Twelve stator slots in each motor need lining, 36,000 pieces a year. The liner keeps 1.0 mm enamelled wire off the steel in a 200 V winding.

The slot is 10.0 mm wide at radius 39 and 17.8 mm wide at radius 53.5, with straight sides and corners of radius 1. Its mouth, at the narrow end, is 3 mm wide, and the winding needle passes through it. The stack is 65 mm long, and a 3 mm plastic end piece with the same slots lies on each face. After winding, a wedge with a 6.4 mm wide head is pushed in along the mouth from the slot's end and must find something to rest on. Every tenth of a millimetre is lost to copper. The winding normally runs below 130 °C but can reach 145 °C before it is switched off.

A thin folded sheet costs the least copper space, so the liner is a 0.3 mm laminate of PET film between aramid papers, laser cut and folded hot over a form of the slot. Straight folds with small radii let it lie on all the walls.

It is 71 mm long, the stack plus both end pieces, so no steel edge is left bare at the slot's ends.

At the mouth the sheet turns inward in two lips that end 2 mm from the slot's centre. The 4 mm opening between them stays 0.5 mm clear of the mouth on each side, out of the needle's way. The wedge's 6.4 mm head rests on each lip by 1.2 mm.

Temperature rules out plain PET film, which is commonly rated for 130 °C. With aramid on both faces the laminate is of class F, 155 °C, and stands spells at 145 °C.

The model, in FreeCAD:

```python
"""Slot liner."""

import FreeCAD as App
import Part
from FreeCAD import Vector
from math import cos, radians, sin, tan

SHEET_T = 0.5
SHEETS = 130
CORE_L = SHEETS * SHEET_T
SLOTS = 12
TOOTH_W = 10.5
SLOT_TOP = 39
SLOT_BOTTOM = 53.5
SLOT_CORNER_R = 1
SLOT_PITCH = 360 / SLOTS
INSULATOR_T = 3
LINER_T, LINER_LIP = 0.3, 2
LINER_L = CORE_L + 2 * INSULATOR_T


def slope(angle):
    return tan(radians(angle))


def outline(points):
    """A polygon. A third number rounds that corner."""
    vertices = [Vector(point[0], point[1], 0) for point in points]
    corners = []
    for i, point in enumerate(points):
        corner = vertices[i]
        if len(point) < 3:
            corners.append([corner])
            continue
        size = point[2]
        back = (vertices[i - 1] - corner).normalize()
        ahead = (vertices[(i + 1) % len(vertices)] - corner).normalize()
        half = back.getAngle(ahead) / 2
        start = corner + back * (size / tan(half))
        middle = corner + (back + ahead).normalize() * (size / sin(half) - size)
        end = corner + ahead * (size / tan(half))
        corners.append([start, middle, end])
    edges = []
    for i, corner in enumerate(corners):
        edges.append(Part.LineSegment(corners[i - 1][-1], corner[0]).toShape())
        if len(corner) == 3:
            edges.append(Part.Arc(*corner).toShape())
    return Part.Face(Part.Wire(edges))


def slot_half_width(radius, inset=0):
    return radius * slope(SLOT_PITCH / 2) - (TOOTH_W / 2 + inset) / cos(radians(SLOT_PITCH / 2))


def wall(inset):
    side = [
        (SLOT_TOP + inset, LINER_LIP),
        (SLOT_TOP + inset, slot_half_width(SLOT_TOP + inset, inset), SLOT_CORNER_R - inset),
        (SLOT_BOTTOM - inset, slot_half_width(SLOT_BOTTOM - inset, inset), SLOT_CORNER_R - inset),
    ]
    return [(x, -y, *r) for x, y, *r in side] + side[::-1]


liner = outline(wall(0) + wall(LINER_T)[::-1]).extrude(Vector(0, 0, LINER_L))

result = liner
Part.show(result)
```
